A robot's arm turns on a fixed 16 mm shaft, which is held at each end by an upright on the outer side of a 40 mm slotted rail; we need 200 uprights a year. Take the shaft's centre as datum. The rail's middle lies 105 mm below; its slot takes M6 nuts anywhere along it, and an 8 mm dowel hole crosses it 30 behind the centre. The deck begins 125 below. A keeper plate outside the upright stops the shaft, with M5 screws at 0 and 43 mm behind the centre, 26 and 18 above and below it. The lift actuators load each upright with 1.5 kN, directed backward and 30 to 39 degrees upward. A 25 mm collar on the arm moves through the upright's own plane on a radius of 108 mm, from 27 to 118 degrees above forward. Both uprights must hold the shaft square to the rails, outdoors.

All the load lies in one plane, so a flat plate is enough: 6 mm 6061-T6, laser-cut, tumbled and powder coated. The shaft bears on it with 1,500 / (16 x 6) = 16 MPa.

The backward part of the load, up to 1.3 kN at 105 mm above the rail, makes 137 N m. The foot is therefore 160 long, with three M6 screws over 120 mm, so this moment puts 1.14 kN on each outer screw. An 8 mm dowel hole beside them is reamed, like the shaft's bore: the dowel fixes the plate's place on the rail, and the screws keep it from turning.

The front edge slopes back from the foot to the top. A square corner at 80 forward and 58 up would reach 99 mm from the shaft, and the collar's inner edge passes at 96. The rounded rear corner reaches only 87. The keeper's four holes are tapped M5 in the plate itself.

The model, in OpenSCAD:

```openscad
// The upright, or cheek, lying flat: x points forward and y up from the shaft's centre.
//
// SHOULDER (that centre, forward and up) and DECK_Z are places on the whole robot, with heights from the floor.

$fn = 96;
eps = 0.01;

CLEAR_6 = 6.6;  // ISO 273 clearance hole
DECK_Z = 260;
DECK_T = 3;
DECK_TOP = DECK_Z + DECK_T;
RAIL_H = 40;
RAIL_Z = DECK_TOP + RAIL_H / 2;
SHOULDER = [-205, 388];
CHEEK_T = 6;
CHEEK_SCREWS = [-60, 0, 60];
CHEEK_DOWEL = -30;
CHEEK = [[-80, -123, 4], [80, -123, 4], [80, -75, 30], [30, 58, 30], [-80, 58, 30]];
KEEPER_SCREWS = [for (p = [[0, 26], [-43, 18]], s = [-1, 1]) [p[0], s * p[1]]];

function xy(c) = [c[0], c[1]];
function unit(v) = v / norm(v);

// Centre of the arc of radius r that rounds corner p between its neighbours a and b.
function arc_centre(a, p, b, r) =
    let (u = unit(a - p), v = unit(b - p))
    p + (u + v) * r / abs(u[0] * v[1] - u[1] * v[0]);

// A flat convex shape through corners [x, y, radius].
module outline(corners) {
    n = len(corners);
    hull()
        for (i = [0 : n - 1])
            translate(arc_centre(xy(corners[(i + n - 1) % n]), xy(corners[i]),
                                 xy(corners[(i + 1) % n]), corners[i][2]))
                circle(r = corners[i][2]);
}

// Holes right through the cheek.
module drill(points, d) {
    for (p = points)
        translate([p[0], p[1], -eps])
            cylinder(d = d, h = CHEEK_T + 2 * eps);
}

module cheek() {
    difference() {
        linear_extrude(CHEEK_T) outline(CHEEK);
        drill([[0, 0]], 16);
        drill(KEEPER_SCREWS, 5);
        drill([for (y = CHEEK_SCREWS) [y, RAIL_Z - SHOULDER[1]]], CLEAR_6);
        drill([[CHEEK_DOWEL, RAIL_Z - SHOULDER[1]]], 8);
    }
}

cheek();
```
